This is the fixed half of the folding joint in a drone's arm. Measure x outward from the joint's butt face. A carbon tube, 40 mm outside, comes from inboard and ends at x = −33; a shell round it stops at −83. A 16 mm wide ring of 43 mm bore pinches the fitting on the tube at −67, and a 4 mm screw tip there keys both from the −y side.

The moving half has a 13.8 mm tongue on a vertical 6 mm pin at x = 0, y = 18, and folds 115° toward +y, where it must be stopped. A locking sleeve of 50.2 mm bore screws on with a square thread, 52.6 mm by 4 mm pitch, between −30 and −14. Two 4.2 mm wires and one of 2.4 mm pass through and slide as it folds. The rotor lifts 180 N at x = 482. Outdoors, wet; 1,800 a year.

Nearly everything here is round about one axis, so I turn it from 6061 bar: a 40.05 mm socket, 50 mm deep, and the square thread. The fork and the wire passage are then milled and the pin hole reamed. Last it is anodised all over, socket included, because bare aluminium corrodes fast against wet carbon; the sizes here hold after anodising.

The worst section is the socket's wall where the tube ends. There the moment is 180 × 0.515 = 93 N m on a ring 43 by 40.05 mm, with a modulus of 1,930 mm³, so 48 MPa. That is comfortable for 6061-T6. A 2 mm slit, 28 mm long on the +y side, lets the thin wall close on the tube under the pinch ring.

The fork is 24 mm high with a 14 mm slot, which leaves two 5 mm ears. The slot's floor is cut at the folded angle, so the tongue's flank lands flat on it at 115°. The pin hole is 6.03 mm for a bonded slip fit, which leaves no lasting stress in the ears. The wires pass beside the knuckle through a D-shaped opening of 19 mm radius. Its round rim is chamfered, but the fold draws the wires the other way, against the knuckle, where the slot's floor meets the opening's flat at 65°. Left sharp, that edge could chafe the wires, so I round it to 1 mm. The round ends more than 2 mm short of where the tongue's flank lands, so the stop loses nothing.

The model, in CadQuery:

```python
"""Inner fitting."""

import cadquery as cq

HINGE_R = 418
FOLD = 115
TAPER_TO = 335
SPAR = (95, 385)  # the carbon tube's ends; like HINGE_R and TAPER_TO they count from the middle of the drone
TUBE_D = 40
CLAMP_BORE = 40.05
FITTING_BORE = 39
KEY_HOLE = 4.1
FITTING_D, KNUCKLE_D = 43, 50
LOCK_D, LOCK_PITCH, LOCK_GROOVE, LOCK_THREAD = 52.6, 4, 2.2, (-30, -14)  # square thread, right hand
WEB_X = 15
PIN_Y, PIN_D, KNUCKLE_R, TONGUE, FORK = 18, 6, 6, 14, 24
RELIEF_X, RELIEF_Y = 11, 6
WIRE_WAY_R, WIRE_WAY_CORNER, WIRE_WAY_CHAMFER, WIRE_WAY_ROUND = 19, 5, 1, 1
PIN_BORE = PIN_D + 0.03  # bonded in the fork, which leaves its ears unstressed
SLIT, SLIT_LENGTH = 2, 28
KEY_X = -67


def block(x0, x1, y0, y1, z0, z1):
    return cq.Workplane("XY", origin=(x0, y0, z0)).box(x1 - x0, y1 - y0, z1 - z0, centered=False)


def fitting_profile():
    """Outside and bore of the hinge fitting as (x, radius), from the knuckle's tip."""
    r = KNUCKLE_D / 2
    end, seat = TAPER_TO - HINGE_R, SPAR[1] - HINGE_R
    a, b = LOCK_THREAD
    outside = [(KNUCKLE_R, r), (b, r), (b, LOCK_D / 2), (a, LOCK_D / 2), (a, FITTING_D / 2)]
    outside += [(end + 0.5, FITTING_D / 2), (end, FITTING_D / 2 - 0.5)]
    bore = [(end, CLAMP_BORE / 2 + 0.4), (end + 0.4, CLAMP_BORE / 2), (seat, CLAMP_BORE / 2), (seat, FITTING_BORE / 2), (-WEB_X, FITTING_BORE / 2)]
    return outside, bore


def wire_way():
    """The D-shaped passage beside the knuckle, along the arm."""
    length = WEB_X + 1
    return (
        cq.Workplane("YZ")
        .circle(WIRE_WAY_R)
        .extrude(length, both=True)
        .cut(block(-length - 1, length + 1, PIN_Y - KNUCKLE_R, 32, -30, 30))
        .edges("|X")
        .edges(">Y")
        .fillet(WIRE_WAY_CORNER)
    )


def lock_grooves(start, turns, bottom, top):
    """The turns of a square thread's groove about x; the first lies at start on the +y side."""
    helix = cq.Wire.makeHelix(LOCK_PITCH, LOCK_PITCH, LOCK_D / 2)
    turn = (
        cq.Workplane("XZ")
        .polyline([(bottom / 2, 0), (top / 2, 0), (top / 2, LOCK_GROOVE), (bottom / 2, LOCK_GROOVE)])
        .close()
        .sweep(helix, isFrenet=True)
        .val()
    )
    return [turn.moved(cq.Location(cq.Plane.YZ(origin=(start + LOCK_PITCH * i, 0, 0)))) for i in range(turns)]


LOCK_ROOT, LOCK_START = KNUCKLE_D + 0.1, LOCK_THREAD[0] - LOCK_PITCH - 0.5

outside, bore = fitting_profile()
end, half = outside[-1][0], FORK / 2

# the fork's slot; its floor lies where the folded tongue's flank lands
slot = (
    cq.Workplane("XY", origin=(0, PIN_Y, -TONGUE / 2))
    .transformed(rotate=(0, 0, FOLD))
    .center(0, KNUCKLE_R - 16 / 2)
    .rect(20, 16)
    .extrude(TONGUE)
)
# a strip of the wire passage, up to its flat
slot = slot.union(block(-8, 8, PIN_Y - KNUCKLE_R - 5, PIN_Y - KNUCKLE_R, -TONGUE / 2, TONGUE / 2))
# the edge between floor and flat, which the fold draws the wires against
slot = (
    slot.edges("|Z")
    .edges(cq.selectors.NearestToPointSelector((0, PIN_Y - KNUCKLE_R, 0)))
    .fillet(WIRE_WAY_ROUND)
)

# a chamfer on the round part of the wire passage's rim
rim = cq.Solid.makeCone(
    WIRE_WAY_R + WIRE_WAY_CHAMFER, WIRE_WAY_R - 1, WIRE_WAY_CHAMFER + 1, cq.Vector(0, 0, 0), cq.Vector(-1, 0, 0)
)
relief = (
    block(0, 10, -30, 30, -30, 30)
    .union(block(-RELIEF_X, 0, RELIEF_Y, 30, -30, 30))
    .union(cq.Workplane(obj=rim))
    .cut(cq.Workplane("XY", origin=(0, PIN_Y, 0)).circle(KNUCKLE_R).extrude(half, both=True))
    .cut(block(-RELIEF_X, 0, PIN_Y - KNUCKLE_R, PIN_Y + KNUCKLE_R, -half, half))
    .union(slot)
)

fitting = (
    cq.Workplane("XY")
    .polyline([*outside, *bore, (-WEB_X, 0), (outside[0][0], 0)])
    .close()
    .revolve(360, (0, 0, 0), (1, 0, 0))
)
for turn in lock_grooves(LOCK_START, 6, LOCK_ROOT, LOCK_D + 1):
    fitting = fitting.cut(turn)

fitting = (
    fitting.cut(relief)
    .cut(wire_way())
    .cut(cq.Workplane("XY", origin=(0, PIN_Y, 0)).circle(PIN_BORE / 2).extrude(FORK, both=True))
    .cut(cq.Workplane("XZ", origin=(KEY_X, 0, 0)).circle(KEY_HOLE / 2).extrude(FITTING_D))
    .cut(cq.Workplane("XZ", origin=(end, TUBE_D / 2 - 2, 0)).slot2D(2 * SLIT_LENGTH, SLIT).extrude(-6))
)

result = fitting
```
